Design the coupling between a gearmotor's shaft and a sweeping brush that hangs under it. Each sweeper has two, so 300 a year.

Heights are above the top of the brush's plastic disc. The shaft points down, is 20 in diameter and ends at 0.5, with a shoulder at 22. Its key is 6 wide and 14 long with round ends, centred at 11, and stands 2.5 proud. The disc has two upright pegs, 10.6 in diameter and 6 high, on a radius of 28. An M8 screw from below pulls the disc up against your piece. The arm above leaves 24 mm. Torque is 8 N m in work and 20 when the brush jams. It is wet and gritty, and brushes are changed often.

The piece has to turn the disc and seat it square. Only the M8 screw holds it up, so it may come off with the brush. I turn it from 6061-T6, which is easy to machine. It doesn't rust, but in the wet it corrodes against the steel shaft, and its oxide can seize the two together. So the bore and the key get waterproof grease at assembly and at each brush change.

A flange 80 across and 7 thick supports the disc. The pegs enter two 11 mm holes, and being 6 high they stay below its top face. A jam puts 357 N on each peg, only about 6 MPa.

The key is the hardest spot. 20 N m makes 2 kN at the shaft's surface, on a straight flank 8 long and 2.5 high, so 100 MPa, which this alloy takes. The boss is 38 across and leaves 6 mm over the keyway. At 22 high it meets the shaft's shoulder. The shaft ends 0.5 inside, so the screw clamps disc and hub together and not the shaft's end.

The model, in CadQuery:

```python
"""Brush hub."""

import cadquery as cq

KEY_6 = (6, 6, 14, 3.5)
BRUSH_DROP = 24
BRUSH_PEG_R = 28


def hub_keyway(d, key, z0, z1):
    return (
        cq.Workplane("XY", origin=(0, 0, z0))
        .box(d / 2 - key[3] + key[1] + 0.3, key[0], z1 - z0, centered=(False, True, False))
    )


top = BRUSH_DROP - 2
flange = cq.Workplane("XY").circle(80 / 2).extrude(7).faces(">Z").edges().chamfer(1)
boss = cq.Workplane("XY").circle(38 / 2).extrude(top).faces(">Z").edges().chamfer(1)

hub = flange.union(boss).faces(">Z").workplane(origin=(0, 0, 0)).hole(20)
hub = hub.faces("<Z").edges().chamfer(0.5)
hub = hub.faces(">Z").edges(cq.selectors.RadiusNthSelector(0)).chamfer(0.5)
hub = hub.cut(hub_keyway(20, KEY_6, 0, top))
hub = (
    hub.faces("<Z").workplane(origin=(0, 0, 0))
    .pushPoints([(0, BRUSH_PEG_R), (0, -BRUSH_PEG_R)])
    .hole(11)
)

result = hub
```
